In a permanent-magnet holding brake, twelve disc magnets (13 mm across, 3 mm thick) lie between two steel poles. I need the part that locates them and centres one pole on the other. It must not carry magnetic flux, and the magnets must not carry the clamp load.

Datum is the inner pole's flat flange, 80 mm across. From it rises a sleeve 46.95 mm in diameter. The outer pole, also 80 mm, has a centring bore of 49 mm, 6 mm deep. Four M5 screws pass through the inner pole and this part on a 64 mm circle at 45°, thread into the outer pole and clamp the stack; their friction takes 8.4 N m. A 2 mm dowel passes at 37 mm radius, 77° round. The outer pole's working face must stand 0.05 mm beyond the sleeve's end, within 0.02 mm, and the two poles use up 0.01 mm of that. The parts are bonded together and see about 120 °C. 3,000 a year.

Aluminium 6061 carries no flux and stays stiff at 120 °C, where a plastic would creep under the screws. The part is round, so it is turned from tube and then drilled.

The flange is 80 mm across and 3.1 mm thick, 0.1 mm more than the magnets, so the screws' clamp load goes through the flange. Its thickness counts toward the brake's length and sets how far the outer pole stands beyond the sleeve, so it is fine-turned to within 0.01 mm.

The magnets sit in 13.1 mm holes on the screws' 64 mm circle, in four groups of three between the screws. At 26° pitch about 1.3 mm of metal is left between holes, and the same to the 5.5 mm screw holes. The dowel's 2.2 mm hole keeps 1.6 mm from the nearest magnet and 1.9 mm from the rim.

A collar 1 mm thick fits over the inner pole's sleeve (47 mm bore) and into the outer pole (48.95 mm outside). It centres both and keeps a non-magnetic gap between them.

The model, in CadQuery:

```python
"""Magnet carrier. z = 0 lies on the inner pole's flange; the sleeve and this part's collar point to -z.
Angles run anticlockwise from +x as seen from +z, the inner pole's side."""

from math import cos, radians, sin
import cadquery as cq

LEAD_IN = 0.5
CLEAR = {2.5: 2.9, 3: 3.4, 4: 4.5, 5: 5.5, 6: 6.6, 10: 11}
FACE_PCD = 64
BRAKE_D = 80
POLE_D = 47
CARRIER_T, COLLAR_D, SLIP = 3.1, 49, 0.05  # the carrier takes the screws' load, the magnets none
DOWEL_D = 2
DOWEL_R = 37
DOWEL_ANGLE = 77
DOWEL_HOLE_D = DOWEL_D + 0.2
DISC_HOLE_D = 13.1
DISC_ANGLES = [90 * k + side for k in range(4) for side in (-26, 0, 26)]
CUP_BACK = 6


def polar(r, angle):
    return r * cos(radians(angle)), r * sin(radians(angle))


def ring_of(pcd, count, first=0):
    return [polar(pcd / 2, first + 360 * k / count) for k in range(count)]


def section(points):
    """Half section of a round piece, from (diameter, z) points."""
    return cq.Workplane("XZ").polyline([(d / 2, z) for d, z in points]).close()


FACE_HOLES = ring_of(FACE_PCD, 4, 45)
DISC_HOLES = [polar(FACE_PCD / 2, angle) for angle in DISC_ANGLES]
DOWEL_XY = polar(DOWEL_R, DOWEL_ANGLE)


def carrier_profile():
    """Its collar centres the outer pole and is the gap through which the coil turns the magnets' flux aside."""
    end = -CARRIER_T - CUP_BACK
    return [(POLE_D, end), (POLE_D, -LEAD_IN), (POLE_D + 2 * LEAD_IN, 0), (BRAKE_D, 0), (BRAKE_D, -CARRIER_T), (COLLAR_D - SLIP, -CARRIER_T),
            (COLLAR_D - SLIP, end + 0.3), (COLLAR_D - SLIP - 0.6, end)]


carrier = (
    section(carrier_profile())
    .revolve(360, (0, 0, 0), (0, 1, 0))
    .copyWorkplane(cq.Workplane("XY"))
    .pushPoints(DISC_HOLES)
    .hole(DISC_HOLE_D, CARRIER_T)
    .pushPoints(FACE_HOLES)
    .hole(CLEAR[5], CARRIER_T)
    .pushPoints([DOWEL_XY])
    .hole(DOWEL_HOLE_D, CARRIER_T)
)

result = carrier
```
